- Joins a robot's hollow arm to its air-driven wrist.
- Datum: the arm's lower end face is z = 0, and x = 0 is the line of the wrist's pivot, far below.
- Arm: 50 × 60 mm extrusion from x = −52 to −2, centred on y = 0, with its corners rounded to 4 mm. It has M6 threads at x = −45 and −9, y = ±24. Air tubes come down its middle.
- Cylinder: 64 mm square, hangs below at x = 37; four M6 screws on a 50 mm square come up through it. It pushes or pulls with up to 1.2 kN.
- Two side plates carry the pivot. Their inner faces are at y = ±35, with M6 screws at x = −27 and 42, z = −8.
- Load from the tool: about 40 Nm, tipping the wrist in the x–z plane.
- The wrist must sit square on the arm after every refit.
- 500 pieces a year.

Screws in clearance holes would let the wrist twist on the arm. I therefore mill a socket 4 mm deep: the extrusion stands against its end wall and has 0.5 mm of play at each side. The socket is open at the −x end, where the arm is flush with the flange. An extrusion of this width can come out 0.4 mm oversize, and such an arm is 0.1 mm too wide for a socket of 60.3 mm. The socket is therefore 61 mm wide. Its end wall sets the wrist square, as long as the fitter holds it against the arm while tightening the screws, and the screws' holes limit the sideways shift to 0.3 mm.

Below the arm the flange is 16 mm thick. The side plates' M6 threads enter its edges at half that height, with 5 mm of metal above and below. The 70 mm width sets the distance between the side plates.

Four counterbored screws hold the arm from below. If it tips over 36 mm, 40 Nm loads each screw of a pair with 40 / 0.036 / 2 = 560 N. The cylinder's screws have threads through the full 20 mm beside the socket.

A 28 × 24 mm window lets the air tubes pass. The flange is milled from a 6061-T6 block in two set-ups, with the side threads following in a jig.

CAD program (FreeCAD, mm):

```python
"""Wrist flange."""

import FreeCAD as App
import Part
from FreeCAD import Vector

Y = Vector(0, 1, 0)
Z = Vector(0, 0, 1)
PITCH = {3: 0.5, 4: 0.7, 5: 0.8, 6: 1, 8: 1.25, 10: 1.5}
CLEAR = {3: 3.4, 4: 4.5, 5: 5.5, 6: 6.6, 8: 9}
COUNTERBORE, SINK = {5: 9.5, 6: 11, 8: 14}, {5: 5.5, 6: 6.5, 8: 8.5}
G25 = dict(w=23, h=18, seat=9, hole=7, bore=11, top=33, under=7, block_w=48, block_l=83, square=35, m=6, deep=9)
G20 = dict(w=20, h=15.5, seat=7, hole=6, bore=9.5, top=28, under=6, block_w=42, block_l=69, square=32, m=5, deep=7)
RAM_X = (-137, 898)
NOSE_T = 12
HEAD_T = 20
HEAD_X = RAM_X[0] - NOSE_T - HEAD_T
ARM_Y = 24
STAGE1 = (30, 60)
STAGE1_X = HEAD_X - G25["top"] - STAGE1[0] / 2
STAGE2 = (50, 60)
STAGE2_PORTS = [(x, y) for x in (-18, 18) for y in (-24, 24)]
STAGE2_X = STAGE1_X - STAGE1[0] / 2 - G20["top"] - STAGE2[0] / 2
WRIST_AT = (-258, ARM_Y, 182.5)
CYLINDER_X = 37
CYLINDER_SQUARE = 50
WRIST_X = (-52, 76)
WRIST_W = 70
WRIST_FLANGE_T = 16
WRIST_SOCKET = 4
SOCKET_R = 4
SOCKET_PLAY = 1  # the extrusion can come out 0.4 oversize
CHEEK_SCREWS = (-27, 42)


def span(size, middle=0):
    return middle - size / 2, middle + size / 2


def square(side, u=0, v=0):
    return [(u + a, v + b) for a in span(side) for b in span(side)]


def on_z(z, points):
    return [(x, y, z) for x, y in points]


def box(x, y, z, r=None):
    """A box between the given limits; r rounds its upright edges."""
    shape = Part.makeBox(x[1] - x[0], y[1] - y[0], z[1] - z[0], Vector(x[0], y[0], z[0]))
    if r:
        upright = [e for e in shape.Edges if e.BoundBox.ZLength > (z[1] - z[0]) / 2]
        shape = shape.makeFillet(r, upright)
    return shape


def holes(points, way, d, depth):
    return [Part.makeCylinder(d / 2, depth, Vector(*p), way) for p in points]


def tapped(points, way, m, depth):
    """Blind threads, drilled three pitches deeper."""
    return holes(points, way, m, depth) + holes(points, way, m - PITCH[m], depth + 3 * PITCH[m])


def counterbored(points, way, m, depth):
    return holes(points, way, CLEAR[m], depth) + holes(points, way, COUNTERBORE[m], SINK[m])


WRIST_STAGE_SCREWS = [(STAGE2_X - WRIST_AT[0] + x, y) for x, y in STAGE2_PORTS]
SOCKET_END, SOCKET_Y = STAGE2_X - WRIST_AT[0] + STAGE2[0] / 2, span(STAGE2[1] + SOCKET_PLAY)
TUBE_WINDOW = span(28, STAGE2_X - WRIST_AT[0]), span(24)
TUBE_WINDOW_R = 4.5
CYLINDER_SCREWS = square(CYLINDER_SQUARE, CYLINDER_X)


def make_wrist_flange():
    """The arm stands in its socket, against the end wall."""
    t = WRIST_FLANGE_T
    part = box(WRIST_X, span(WRIST_W), (-t, WRIST_SOCKET))
    part = part.cut(box((WRIST_X[0] - 10, SOCKET_END), SOCKET_Y, (0, WRIST_SOCKET), SOCKET_R))
    part = part.cut(box(*TUBE_WINDOW, (-t, 0), TUBE_WINDOW_R))
    part = part.cut(counterbored(on_z(-t, WRIST_STAGE_SCREWS), Z, 6, t))
    part = part.cut(holes(on_z(-t, CYLINDER_SCREWS), Z, 6, t + WRIST_SOCKET))
    for y, way in zip(span(WRIST_W), (Y, -Y)):
        part = part.cut(tapped([(x, y, -t / 2) for x in CHEEK_SCREWS], way, 6, 12))
    return part.removeSplitter()


result = make_wrist_flange()
Part.show(result)
```
